- Reinforces the 2 mm steel roof of a control box where a sensor post stands on it.
- Datum: the post's axis; x forward, y to the left.
- Post foot: 130 × 130 mm on top of the roof, held by four M8 × 16 screws from above at x and y = ±53. The foot is 6 mm thick.
- Sensor leads come down the axis through a 50 mm hole, closed by a rubber seal.
- Load: a push of 300 N on the sensor, 583 mm above the roof, from any side.
- Room under the roof: x from −120 to 140, y from −240 to 185, between a bend, the front wall and two nuts.
- 200 a year.

Two millimetres of roof can neither hold an M8 thread nor take the post's moment, 300 N × 0.583 m = 175 N m. A plate under the roof does both.

It is 8 mm S235, laser-cut, tapped and welded to the roof. After 6 mm of foot and 2 mm of roof the 16 mm screws have just 8 mm left, so they fill the thread and don't stand out below. Shared by two screws 106 mm from the other two, the moment pulls each with about 0.8 kN.

At 220 × 300 mm the plate reaches well beyond the 130 mm foot on every side, so the thin sheet bends over a longer edge and the sensor sways less. It keeps clear of the roof's bend and of both nuts. The 50 mm hole matches the roof's, and the corners are rounded by 10 mm.

CAD program (build123d, mm):

```python
"""Roof doubler."""

from build123d import *

SIDES = (-1, 1)  # right, left
POST_SCREWS = 106
DOUBLER_T = 8
POST_BORE = 50


def holes(d, places):
    with Locations(*places):
        Circle(d / 2, mode=Mode.SUBTRACT)


def grid(spacing, middle=(0, 0)):
    """Four places, or two if one spacing is 0."""
    return [(middle[0] + a * spacing[0] / 2, middle[1] + b * spacing[1] / 2) for a in (SIDES if spacing[0] else (0,)) for b in (SIDES if spacing[1] else (0,))]


with BuildPart() as plate:
    with BuildSketch():
        RectangleRounded(220, 300, 10)
        Circle(POST_BORE / 2, mode=Mode.SUBTRACT)
        holes(8, grid((POST_SCREWS, POST_SCREWS)))
    extrude(amount=DOUBLER_T)

result = plate.part
```
